A drone lands on two skids, one on each side, that lie along its body.

- Two legs stand on each skid, 84 mm ahead of and behind its middle. Their clamps grip a 20 mm diameter for 21 mm either way, and key it with 4.4 mm pegs from both sides, nearly level.
- Foam sleeves with a 20 mm bore, 110 mm long, go on outside the clamps and touch the ground.
- The loaded aircraft must not tip lengthwise on a 15° slope. Its centre of mass lies at most 635 mm up and within 10 mm of the middle.
- A hard landing puts 245 N under each leg, possibly at the skid's very tip.
- Wet soil, stubble and pesticide.
- 1,000 a year, at low cost.

Two needs set the length. Standing on 15° takes 635 × tan 15° + 10 = 180 mm each way. The clamp and sleeve take more: 84 + 21 + 110 = 215 mm. I cut the tube to 460 mm, which gives 230 mm each way and leaves 15 mm between sleeve and clamp.

It is plain drawn 6061, 20 mm outside and 17 mm inside, sawn and anodised. The worst landing is on the tip, 146 mm beyond the leg: 245 × 146 = 36 N m. On 375 mm³ that makes 95 MPa, well below what 6061-T6 bears.

The only machining is two 4.5 mm cross holes for the pegs. They lie nearly level, close to the line that upright bending leaves unstressed, so they cost little strength.

The part in CadQuery (millimetres):

```python
"""Skid. z runs along the tube from one end, so its middle is at z = 230; x lies across the aircraft, nearly level."""

import cadquery as cq

LEG_D, LEG_BORE, LEG_Y = 20, 17, 84
SKID_L = 460
PEG_HOLE = 4.5

holes = (
    cq.Workplane("YZ", origin=(0, 0, SKID_L / 2))
    .pushPoints([(0, s * LEG_Y) for s in (-1, 1)])
    .circle(PEG_HOLE / 2)
    .extrude(LEG_D, both=True)
)

result = (
    cq.Workplane("XY")
    .circle(LEG_D / 2)
    .circle(LEG_BORE / 2)
    .extrude(SKID_L)
    .cut(holes)
)
```
